Design the base plate that ties together a 71 kg two-wheel indoor robot; 120 are needed a year. From a datum on the floor midway between the drive wheels (x rearward), its underside lies at z 138. Below it, the pivot brackets of two wheel arms at x -70, y ±145 push up with 250 N each, or 500 N when the robot is about to tip, and must find their direction without measuring. Rear caster blocks at x 170, y ±107 push up with 100 N each. Four 20 mm posts at x 5 and 115, y ±128 carry the body. Tyres 170 across and 40 wide turn at y ±185, z 85, beside 108 mm gearbox cups that start at y ±154; both can rise 6 mm. A lidar on its stand, 76 × 86, passes from below at x -125, and cables pass at x 60, y ±129. The cover leaves 478 × 439 mm. A camera 90 mm wide, with its back at x -215, comes out downward at the front edge. M5 screws hold the battery's straps (x -25 and 190, y ±141), the charging contacts' block (x 222, y ±42), the battery hatch's posts (x 211 and 222, y ±124) and the bumper's guides (x -203.3 and -163.3, y ±172). M4 screws hold the cover's posts (x ±160, y ±148) and brackets (x ±127 and ±143, y ±197), the camera's bracket (x -198, y ±20), the bumper's switches (x -188, y ±40 and ±68) and the lidar's stand (x -147 and -103, y ±55); the arms' rubber stops have M4 studs (x -145 and 5, y ±145).

The plate spans 240 mm between the arm pivots and the rear casters, with the body standing in between. With 600 N there, it bends by 600 × 130 × 110 / 240 = 36 N m. Across the cable openings about 276 mm of width is left, so 6.35 mm steel sees some 19 MPa and sags 0.14 mm. Aluminium would sag three times as far, and the steel's 8 kg lies low, where it steadies the robot.

The outline is laser-cut. Notches to y ±162 clear the tyres by 3 mm, and deeper ones to ±151 clear the gearbox cups when an arm rises. Holes for the brackets' locating pins are reamed to 5.03 mm, so the wheels' direction comes from the plate; the screws beside them have clearance. Small brackets screw into threads tapped straight into the plate. The screws of the caster blocks are countersunk, which leaves the top flat there. Zinc plating protects the steel.

The part in CadQuery (millimetres):

```python
"""Chassis plate. z = 0 is its underside, 138 above the floor; x and y are the robot's."""

import math
import cadquery as cq


def tan(degrees):
    return math.tan(math.radians(degrees))


def grid(dx, dy, x=0, y=0):
    """The corners of a dx by dy pattern about (x, y)."""
    return [(x + i * dx / 2, y + k * dy / 2) for i in (-1, 1) for k in (-1, 1)]


LEFT, RIGHT = -1, 1
SIDES = (LEFT, RIGHT)
CLEAR = {2.5: 2.9, 3: 3.4, 4: 4.5, 5: 5.5, 6: 6.6, 8: 9.0}
SINK = 2.24  # ISO 10642 head over screw size
DOWEL_FREE = 5.03
WALL = 3
DRAFT = 1.2
SLOPE = tan(DRAFT)
LIDAR_X = -125
SKIRT_SCREW_X = 135
SHELL_POSTS = [(x, y) for x in (-160, 160) for y in (-148, 148)]
BUMPER_FRONT = -258
BUMPER_BOTTOM = 32
BUMPER_TRAVEL = 15
CHASSIS_THICK = 6.35
CHASSIS_END = 228
CHASSIS_HALF = 205
WHEEL_NOTCH_X, WHEEL_NOTCH_Y, MOUNT_NOTCH_X, MOUNT_NOTCH_Y, CAMERA_NOTCH_X, CAMERA_NOTCH_Y = 82, 162, 38, 151, -206, 50
DECK_POSTS = grid(110, 256, x=60)
RISER_X, RISER_Y, RISER_SIZE = 60, 129, (64, 24, 10)  # where the cables pass chassis and deck
RISERS = [(RISER_X, s * RISER_Y) for s in SIDES]
SKIRT_BOLT_Y = 197
SKIRT_BOLT_PITCH = 16
STRAP_XS = (-25, 190)
STRAP_BOLT_Y = 141
HATCH_POST_Y = 124
HATCH_POST_XS = (211, 222)
LIDAR_FEET = grid(44, 110)
LIDAR_WELL = (82, 92, 8)
SENSOR_X = -215
SENSOR_FEET = [(17, -20), (17, 20)]
CONTACT_BLOCK_X = 222
CONTACT_BOLT_Y = 42
CASTER_X = 170
CASTER_Y = 107
CASTERS = grid(2 * CASTER_X, 2 * CASTER_Y)
REAR_CASTERS = CASTERS[2:]
CASTER_BLOCK_BOLTS = [(0, -18), (0, 18)]
BUMPER_PIN_Y = 172
BUMPER_PIN_Z = 104.5
BUMPER_BAR_HEIGHT = 20
BUMPER_BAR_THICK = 18
BUMPER_BAR_X = BUMPER_FRONT + WALL + (BUMPER_PIN_Z + BUMPER_BAR_HEIGHT / 2 - BUMPER_BOTTOM) * SLOPE
BUMPER_BAR_BACK = BUMPER_BAR_X + BUMPER_BAR_THICK
GUIDE_BOLT_XS = (17, 57)
GUIDE_FRONT = BUMPER_BAR_BACK + BUMPER_TRAVEL
BUMPER_SWITCH_X = -188
BUMPER_SWITCH_Y = 54
BUMPER_SWITCH_PITCH = 28
ARM_FACE_Y = 154
ARM_THICK = 18
PIVOT_X = -70
ARM_Y = ARM_FACE_Y - ARM_THICK / 2
CLEVIS_BOLTS, CLEVIS_DOWELS = [(-6, -9), (6, 14)], [(6, -9), (-6, 14)]
BUFFER_REACH = 75


def outline(corners, thickness):
    """A plate through corners (x, y, radius)."""
    plate = cq.Workplane("XY").polyline([c[:2] for c in corners]).close().extrude(thickness)
    for radius in sorted({c[2] for c in corners}):
        places = [c[:2] for c in corners if c[2] == radius]
        plate = (
            plate.edges("|Z")
            .filter(lambda e: any(math.hypot(e.Center().x - x, e.Center().y - y) < 0.01 for x, y in places))
            .fillet(radius)
        )
    return plate


def mirrored(half):
    """An outline from its half at +y."""
    return half + [(c[0], -c[1], *c[2:]) for c in half[::-1] if c[1]]


def rounded_rectangles(points, length, height, radius):
    """Cutters for rounded openings through the plate."""
    return (
        cq.Workplane("XY", origin=(0, 0, -1))
        .pushPoints(points)
        .rect(length, height)
        .extrude(CHASSIS_THICK + 2)
        .edges("|Z")
        .fillet(radius)
    )


def shifted(points, x, y):
    return [(x + dx, y + dy) for dx, dy in points]


CASTER_BLOCK_SCREWS = [p for x, y in REAR_CASTERS for p in shifted(CASTER_BLOCK_BOLTS, x, y)]
HATCH_POST_BOLTS = [(x, s * HATCH_POST_Y) for s in SIDES for x in HATCH_POST_XS]
SKIRT_BOLTS = [(x + k * SKIRT_BOLT_PITCH / 2, s * SKIRT_BOLT_Y) for s in SIDES for x in (-SKIRT_SCREW_X, SKIRT_SCREW_X) for k in (-1, 1)]
CLEVIS_SCREWS, CLEVIS_PINS = ([(PIVOT_X - s * x, s * (ARM_Y - y)) for s in SIDES for x, y in pattern] for pattern in (CLEVIS_BOLTS, CLEVIS_DOWELS))
ARM_BUFFERS = [(PIVOT_X + k * BUFFER_REACH, s * ARM_Y) for s in SIDES for k in (-1, 1)]
GUIDE_BOLTS = [(GUIDE_FRONT + x, s * BUMPER_PIN_Y) for s in SIDES for x in GUIDE_BOLT_XS]
STRAP_BOLTS = [(x, s * STRAP_BOLT_Y) for x in STRAP_XS for s in SIDES]
SWITCH_BOLTS = [(BUMPER_SWITCH_X, s * BUMPER_SWITCH_Y + k * BUMPER_SWITCH_PITCH / 2) for s in SIDES for k in (-1, 1)]
CONTACT_BOLTS = [(CONTACT_BLOCK_X, s * CONTACT_BOLT_Y) for s in SIDES]
SENSOR_BOLTS = shifted(SENSOR_FEET, SENSOR_X, 0)

side = [(CAMERA_NOTCH_X, CAMERA_NOTCH_Y, 4), (-CHASSIS_END, CAMERA_NOTCH_Y, 5), (-CHASSIS_END, CHASSIS_HALF, 70), (-WHEEL_NOTCH_X, CHASSIS_HALF, 5), (-WHEEL_NOTCH_X, WHEEL_NOTCH_Y, 5),
        (-MOUNT_NOTCH_X, WHEEL_NOTCH_Y, 4), (-MOUNT_NOTCH_X, MOUNT_NOTCH_Y, 4), (MOUNT_NOTCH_X, MOUNT_NOTCH_Y, 4), (MOUNT_NOTCH_X, WHEEL_NOTCH_Y, 4),
        (WHEEL_NOTCH_X, WHEEL_NOTCH_Y, 5), (WHEEL_NOTCH_X, CHASSIS_HALF, 5), (CHASSIS_END, CHASSIS_HALF, 30)]
holes = [(STRAP_BOLTS + CONTACT_BOLTS, 5), (HATCH_POST_BOLTS + GUIDE_BOLTS, CLEAR[5]),
         (SKIRT_BOLTS + SENSOR_BOLTS + SWITCH_BOLTS + shifted(LIDAR_FEET, LIDAR_X, 0) + ARM_BUFFERS, 4),
         (DECK_POSTS, CLEAR[8]), (CLEVIS_SCREWS, CLEAR[6]), (CLEVIS_PINS, DOWEL_FREE), (SHELL_POSTS, CLEAR[4])]

part = outline(mirrored(side), CHASSIS_THICK)
part = part.cut(rounded_rectangles(RISERS, *RISER_SIZE))
for points, diameter in holes:
    part = part.faces(">Z").workplane(origin=(0, 0, CHASSIS_THICK)).pushPoints(points).hole(diameter)
part = part.cut(rounded_rectangles([(LIDAR_X, 0)], *LIDAR_WELL))
part = (
    part.faces(">Z")
    .workplane(origin=(0, 0, CHASSIS_THICK))
    .pushPoints(CASTER_BLOCK_SCREWS)
    .cskHole(CLEAR[6], SINK * 6, 90)
)

result = part
```
